A gripper's aluminium head has three open slots with moving levers, and the ends of their pivot pins, around its side. A ring is needed to cover them and keep the pins in. Heights start at the shoulder on which the ring stands.

- Head: 41.8 mm across, 18 mm high; the shoulder below is 45 mm across.
- Snap groove: 41 mm across, beginning at 13.8 mm, its upper flank ending at 16 mm and sloping 30° from the axis.
- Lever slots: 3.2 mm wide, 120° apart, open from 0.5 mm up to the jaws. Levers reach to radius 20.8 mm below 8 mm, and to 20.2 mm at 13 mm.
- Jaws: 10 mm wide, sliding outward over the ring in line with the slots, their undersides at 13 mm.
- It must go on from above by hand, in one of three equal positions, and come off once the jaws are out.
- Ambient 5 to 60 °C; 3,000 a year.

A springy ring with snap, keys and notches in one piece points to moulded acetal, and 3,000 a year justifies a mould.

The bore is 42 mm and the wall about 1.3 mm, which keeps the outside flush with the 45 mm shoulder. A bead 41.4 mm across catches 0.2 mm under the head's groove edge. The jaw notches split the bead into three segments, so each only has to spring out 0.2 mm. Its back slopes at 30° like the groove, so the ring pulls off again when the jaws are gone.

The notches are 10.4 mm wide and 5.2 mm deep, which leaves 0.2 mm beside and below each jaw. Under each notch a key 2.9 mm wide enters the lever slot and sets the angle. It stops at radius 20.4 mm, clear of the lever.

The long walls have 0.75° of draft. The mould halves meet at the foot, at the bead's crest and, in the notches, at the tops of the keys, so neither has an undercut.

CAD program (build123d, mm):

```python
"""Collar, its foot at z = 0. COLLAR_Z, HEAD_Z and SNAP_Z are heights above the gripper's mounting face, 44 mm below the shoulder."""

from math import radians, tan
from build123d import *

COLLAR_Z = 44
HEAD_Z = 62
BODY_D = 45
HEAD_D = 41.8
SNAP_Z = 60
CATCH_ANGLE = 30  # from the axis, on groove and bead: once the jaws are out, the collar pulls off by hand
JAW_R = 16.6  # axis to the post's inner face, closed
POST_T = 8
COLLAR_H = HEAD_Z - COLLAR_Z
COLLAR_BORE_D = HEAD_D + 0.2
COLLAR_ROUND = 1.1
DRAFT = 0.75
COLLAR_NOTCH_W, COLLAR_NOTCH_DEPTH, COLLAR_NOTCH_CORNER = 10.4, 5.2, 0.5
COLLAR_KEY_R, COLLAR_KEY_W, COLLAR_KEY_H = 20.4, 2.9, 2.8  # a key in each lever slot clocks the collar
BEAD_D, BEAD_LAND, BEAD_RAMP = 41.4, 0.3, 1
BEAD_H = SNAP_Z - COLLAR_Z - 0.4  # top of its crest: it meets the groove's flank after 0.05 of lift
BEAD_BACK_H = (COLLAR_BORE_D - BEAD_D) / 2 / tan(radians(CATCH_ANGLE))


def half_section(*corners):
    """A sketch through (radius, height) corners, to be revolved about z."""
    with BuildSketch(Plane.XZ) as section:
        with BuildLine():
            Polyline(*corners, close=True)
        make_face()
    return section.sketch


def collar_inside():
    """The collar's inner wall from its foot up to the bead's crest, as (radius, height)."""
    bore_r, ramp_h = COLLAR_BORE_D / 2, BEAD_H - BEAD_LAND - BEAD_RAMP
    return [(bore_r + ramp_h * tan(radians(DRAFT)), 0), (bore_r, ramp_h), (BEAD_D / 2, BEAD_H - BEAD_LAND), (BEAD_D / 2, BEAD_H)]


def collar_notch():
    """The room that one jaw passes through."""
    floor, low = COLLAR_H - COLLAR_NOTCH_DEPTH, COLLAR_NOTCH_W / 2
    high = low + COLLAR_NOTCH_DEPTH * tan(radians(DRAFT))
    with BuildPart() as notch:
        with BuildSketch(Plane.YZ.offset(JAW_R)) as outline:
            Polygon((-low, floor), (low, floor), (high, COLLAR_H), (-high, COLLAR_H), align=None)
            fillet(outline.vertices().group_by(Axis.Y)[0], COLLAR_NOTCH_CORNER)
        extrude(amount=POST_T)
    return notch.part


top_r, bore_r = BODY_D / 2 - COLLAR_H * tan(radians(DRAFT)), COLLAR_BORE_D / 2
key_top, key_back = COLLAR_H - COLLAR_NOTCH_DEPTH, (bore_r + top_r) / 2
with BuildPart() as key:  # its ramp leads it into the slot
    with BuildSketch(Plane.XZ):
        Polygon((key_back, key_top - COLLAR_KEY_H), (key_back, key_top), (COLLAR_KEY_R, key_top), (COLLAR_KEY_R, key_top - COLLAR_KEY_H / 2), align=None)
    extrude(amount=COLLAR_KEY_W / 2, both=True)
with BuildPart() as collar:
    revolve(half_section(*collar_inside(), (bore_r, BEAD_H + BEAD_BACK_H), (bore_r, COLLAR_H), (top_r, COLLAR_H), (BODY_D / 2, 0)), Axis.Z)
    fillet(collar.edges().group_by(Axis.Z)[-1].sort_by(SortBy.RADIUS)[-1], COLLAR_ROUND)
    with PolarLocations(0, 3):
        add(collar_notch(), mode=Mode.SUBTRACT)
        add(key.part)

result = collar.part
```
